A small coupling piece takes the motor's torque, 0.4 N m at most, from a steel shaft to a bronze nut on a vacuum capacitor. It has to come off for regreasing and go back at the same angle.

From its lower face: the nut's shoulder, 17 mm across, is at zero. The nut's spigot, 10.46 mm in diameter, rises 5.5 mm and has a 90-degree countersink, 3 mm wide, in its side at 2.5 mm. The shaft is 5.05 mm across and knurled. Its end is at 6.0 mm and its 6.5 mm shoulder at 11.5 mm; it stays in the piece for good. An insulating coupler starts at 15.5 mm.

The piece must pass a 30 mm hole. It works in cabinet air. We make 2,000 capacitors a year, with one in each.

The load is light: 0.4 N m at the spigot's surface is about 76 N. Aluminium 6061-T6 carries that, turns quickly and takes a small thread.

The lower bore is 10.5 mm across and 6 mm deep, so the collar slips over the spigot with 0.04 mm play and seats on the nut's shoulder, not on the spigot's end. Above it, 5.5 mm of solid metal has a 5 mm bore for the shaft. The 0.05 mm interference and the knurl make that joint permanent.

The joint to the nut has to open, so one radial M2.5 thread at 2.5 mm takes a cone-point screw. Its point enters the countersink, which carries the torque and restores the angle. With an outside diameter of 16 mm, that thread has 2.75 mm of wall. The top edge is rounded to 1 mm.

The part in CadQuery (millimetres):

```python
"""Collar."""

import cadquery as cq

TOOL_R = 0.25  # inside corners of turned pieces
BREAK = 0.3  # edges that clear those corners
NUT_SPIGOT_D = 10.5
COLLAR_D, COLLAR_H, COLLAR_EDGE_R = 16, 11.5, 1
COLLAR_SCREW_Z = 2.5
COLLAR_ROOF_T = 5.5
SHAFT_D = 5
SET_D = 2.5

roof_z = COLLAR_H - COLLAR_ROOF_T
inner_rim = cq.selectors.RadiusNthSelector(0)

spigot_bore = (
    cq.Workplane("XY")
    .circle(NUT_SPIGOT_D / 2)
    .extrude(roof_z)
    .faces(">Z")
    .edges()
    .fillet(TOOL_R)
)
set_hole = (
    cq.Workplane("XZ", origin=(0, 0, COLLAR_SCREW_Z))
    .circle(SET_D / 2)
    .extrude(-COLLAR_D)
)

collar = (
    cq.Workplane("XY")
    .circle(COLLAR_D / 2)
    .extrude(COLLAR_H)
    .faces(">Z")
    .edges()
    .fillet(COLLAR_EDGE_R)
    .cut(spigot_bore)
    .faces(">Z")
    .workplane(origin=(0, 0, COLLAR_H))
    .hole(SHAFT_D)
)
collar = collar.faces("<Z").edges(inner_rim).chamfer(BREAK)
collar = collar.faces(">Z").edges(inner_rim).chamfer(BREAK)

result = collar.cut(set_hole)
```
